Three of these conductors, one a phase, run up the middle of a 480 V panel and feed breakers that clip onto both long edges. Each carries 1,000 A continuously.

Datum is the middle one of seven supports, spaced 203.2 mm along the centreline. Each support has a round insulating peg of 24.4 mm that passes through the conductor. The middle peg alone should locate it lengthwise; moulded pitches may be off by over a millimetre at the others. The insulators back it over a width of 34 mm and end at -702 and +687 mm.

The breakers' jaws are made for a tongue 6.35 mm thick. They press on it 43.5 to 49 mm from the centreline, on either side, anywhere up to 675 mm from the datum. A short circuit pushes neighbouring phases apart with 30 N per mm of length. Make 6,000 a year.

The jaws fix the thickness at 6.35 mm, so current is a matter of width and material. Aluminium of this thickness would need far more width than the jaws allow. Copper ETP flat bar, 101.6 mm wide, puts its edges at 50.8 mm, just past where the jaws press. It is sawn, drilled and tinned.

Length is 1,355 mm, about 2.5 mm beyond the last jaw at each end. The edges have a 1.5 mm radius for the jaws to ride over.

The middle hole is 25 mm, a close fit on its peg. The other six are 28 mm, so they float by 1.8 mm either way. There (101.6 − 28) × 6.35 = 467 mm² remains, or 2.1 A/mm². In a fault the edges overhang their backing by 33.8 mm and bend at about 25 MPa, which copper bears easily.

The model, in CadQuery:

```python
"""Bus bar. The datum, its middle support, is at y = -57.4; z = 0 is the middle of its thickness."""

import cadquery as cq

BAR_W, BAR_T, BAR_EDGE, BAR_YS = 101.6, 6.35, 1.5, (-735, 620)  # 645 mm2 for 1000 A
BAR_HOLE = 25
STACK_BOLT_YS = [-667 + i * 203.2 for i in range(7)]
LOCATING_Y = STACK_BOLT_YS[3]  # the middle spigot alone sets bars and insulators lengthwise
FLOATING_YS = [y for y in STACK_BOLT_YS if y != LOCATING_Y]
WIDE_BAR_HOLE = 28

result = (
    cq.Workplane("XY", origin=(0, BAR_YS[0], 0))
    .box(BAR_W, BAR_YS[1] - BAR_YS[0], BAR_T, centered=(True, False, True))
    .edges("|Y")
    .fillet(BAR_EDGE)
    .faces(">Z")
    .workplane(origin=(0, 0, 0))
    .pushPoints([(0, LOCATING_Y)])
    .hole(BAR_HOLE)
    .faces(">Z")
    .workplane(origin=(0, 0, 0))
    .pushPoints([(0, y) for y in FLOATING_YS])
    .hole(WIDE_BAR_HOLE)
)
```
